A spring-applied brake on a motor shaft opens when its coil pulls a steel armature back. This part is the coil's magnetic body. Datum: the pole face; depth runs away from the armature, and angles are seen from the back.

- Coil on its bobbin: bore 26.2, outside 40, 17.6 long, 522 ampere-turns. Its leads leave at 90° through a guide 6.3 wide.
- Six springs, 3.2 across, on a 45.6 circle from 0°. They work at 13.15 long with the armature 0.15 off the face, 25 N each.
- Three M2.5 screws on the same circle at 30°, 150° and 270°, reaching 5.2 in from the front. Each passes through a spacer, 4.5 across, that stands on the pole face.
- Three M3 screws at 45°, 165° and 285°, reaching 5.5 in from the back.
- Housing bore 51. Shaft 14.4, turning.
- Back at depth 22, pressing on a bearing's outer ring, 24 to 28 across; the inner ring and seal must stay free.

The armature must drop promptly when current stops. We build 100,000 a year.

The part has to carry flux and lose it quickly, so I choose soft low-carbon C10C. It is a cup with a central hole, which cold forming gives with little waste. Forming also hardens the steel, which then holds on to its magnetism, so the cup is annealed before it is machined. Milling adds slot and holes, and both faces are ground, as one sets the air gap and the other clamps the bearing. The inner pole is then turned back from the ground face.

The coil's groove runs from 26 to 40.4 across and is 18 deep, so the bobbin sits below the pole face. That leaves a 4 mm back. At 26 mm across, the back offers π × 26 × 4 = 327 mm² to the flux, close to the inner pole's 342 mm².

The inner pole is set back 0.05 mm from the ground face. With both poles in one plane, the open armature lies steel on steel with no gap, and the magnetism left in the iron can hold it against the springs' 150 N. Annealed iron, with a coercivity of about 200 A/m over a path of 70 mm, keeps 200 × 0.07 = 14 ampere-turns. Across 0.05 mm they leave 0.35 T at the inner pole, and the two poles together pull about 27 N, so the springs free the armature. With the armature 0.15 off, the gaps take about 190 of the coil's 522 ampere-turns to match the springs.

The outer wall is 5.2 mm thick and takes all springs and screws on one circle. Spring pockets are 3.5 across and 13 deep. A slot 6.5 wide lets the lead guide out at the top. On the back, a relief 24 across and 0.6 deep keeps the bearing's inner ring and seal free.

CAD program (CadQuery, mm):

```python
"""Brake body. The magnet pot; its outer pole's face is at z = 0."""

import math
import cadquery as cq

LEAD_IN = 0.4
PITCH = {2: 0.4, 2.5: 0.45, 3: 0.5, 5: 0.8}
BRAKE_BORE = 51
SHOULDER_D = 24
BRAKE_D, BRAKE_L, BRAKE_HOLE = BRAKE_BORE - 0.1, 22, 15.5
POT_ID, POT_OD, POT_DEPTH = 26, 40.4, 18
SET_BACK = 0.05  # of the inner pole: the gap that lets the open armature go
BACK_RELIEF = (SHOULDER_D, 0.6)  # clears the bearing's inner ring and seal
LEAD_SLOT = 6.5
BRAKE_CIRCLE, SPACER_ANGLE, BRAKE_SCREW_ANGLE, SPRINGS = 45.6, 30, 45, 6
SPACER_TAP = 7
BRAKE_TAP = 7
SPRING_POCKET, SPRING_DEPTH = 3.5, 13


def polar(radius, angle):
    return radius * math.cos(math.radians(angle)), radius * math.sin(math.radians(angle))


def pattern(circle, count, start=0):
    """Evenly spaced points on a pitch circle."""
    return [polar(circle / 2, start + 360 * k / count) for k in range(count)]


def tan(angle):
    return math.tan(math.radians(angle))


def turned(outline):
    """The solid of revolution about z of an outline of (diameter, z)."""
    return (
        cq.Workplane("XZ")
        .polyline([(d / 2, z) for d, z in outline])
        .close()
        .revolve(360, (0, 0, 0), (0, 1, 0))
    )


def drill_depth(size, thread):
    """Full depth of the tap drill under a blind thread."""
    return thread + 3 * PITCH[size]


def tapped(size, thread):
    """A blind tapped hole from z = 0 toward +z, with its drill's point."""
    core, deep = size - PITCH[size], drill_depth(size, thread)
    return turned([(0, 0), (size, 0), (size, thread), (core, thread), (core, deep), (0, deep + core / 2 / tan(70))])


SPACERS = pattern(BRAKE_CIRCLE, 3, SPACER_ANGLE)
BRAKE_SCREWS = pattern(BRAKE_CIRCLE, 3, BRAKE_SCREW_ANGLE)
SPRING_PLACES = pattern(BRAKE_CIRCLE, SPRINGS)


def pot_outline():
    """Half the pot's section, from the pole end of its hole round to the back end."""
    relief = BRAKE_L - BACK_RELIEF[1]
    return [(BRAKE_HOLE, SET_BACK), (POT_ID, SET_BACK), (POT_ID, POT_DEPTH), (POT_OD, POT_DEPTH), (POT_OD, 0), (BRAKE_D, 0),
            (BRAKE_D, BRAKE_L - LEAD_IN), (BRAKE_D - 2 * LEAD_IN, BRAKE_L), (BACK_RELIEF[0], BRAKE_L),
            (BACK_RELIEF[0], relief), (BRAKE_HOLE, relief)]


# slot for the lead guide
lead_slot = (
    cq.Workplane("XY")
    .center(0, POT_OD / 2)
    .rect(LEAD_SLOT, POT_OD - POT_ID - 2)
    .extrude(POT_DEPTH)
)
spring_pockets = cq.Workplane("XY").pushPoints(SPRING_PLACES).circle(SPRING_POCKET / 2).extrude(SPRING_DEPTH)

body = turned(pot_outline()).cut(lead_slot).cut(spring_pockets)

spacer_hole = tapped(2.5, SPACER_TAP)
for x, y in SPACERS:
    body = body.cut(spacer_hole.translate((x, y, 0)))

screw_hole = tapped(3, BRAKE_TAP).rotate((0, 0, 0), (1, 0, 0), 180)
for x, y in BRAKE_SCREWS:
    body = body.cut(screw_hole.translate((x, y, BRAKE_L)))

result = body
```
